Job: the wiping blade of a robot vacuum's main roller, which flicks crumbs and dust from hard floors into the suction mouth.

All radii are from the roller's axis. The roller's core is 132 mm long and 9.5 mm in radius. A straight slot, 2 mm wide, runs through its full length, with its floor at 6.8 mm. End caps cover the slot at both ends. The floor lies at 16 mm, and the housing round the roller at 17 mm. Under the roller is a guard with a mouth, through which the blade reaches the floor; the long edges of this mouth come as near as 16.5 mm, and its rounded corners, at the blade's ends, as near as 16.4 mm.

The roller turns at 1,400 rpm, and its drive is rated at only 30 mN m, so the blade must touch the floor without braking the roller. It meets grit, hair and some water.

Each roller has two blades on opposite sides. With 100,000 robots a year, that makes 200,000.

The blade needs an edge that bends on the floor and recovers 1,400 times a minute. EPDM rubber does that and stands water. A plain strip, 132 × 9.5 × 2 mm, is enough, so it is cut from sheet with a steel-rule die and needs no mould.

Thickness and length follow the slot. The height is the real choice. The edge reaches a radius of 16.3 mm, 0.3 mm past the floor. It therefore touches only within acos(16 / 16.3) = 11 degrees on either side of straight down. Two blades wipe for about an eighth of each turn, which keeps the mean drag low. The edge still clears the housing by 0.7 mm, but the long edges of the guard's mouth by only 0.2 mm, and its corners by less than 0.1 mm. A die-cut strip can come out that much too high, and would then rub on the guard at every turn. The edges of the mouth, corners included, must therefore be cut back to 17 mm before the parts are made.

Of the 9.5 mm, 2.7 mm sit in the slot, where the blade is bonded. The other 6.8 mm stand free and can fold back over grit.

The model, in OpenSCAD:

```openscad
// Roller blade.

$fn = 96;

ROLLER_R = 16;
ROLLER_X = 66;
SLOT_R = 6.8;
BLADE_T = 2;
WIPE = 0.3;

module roller_blade() {
    translate([-ROLLER_X, SLOT_R, 0])
        cube([2 * ROLLER_X, ROLLER_R + WIPE - SLOT_R, BLADE_T]);
}

roller_blade();
```
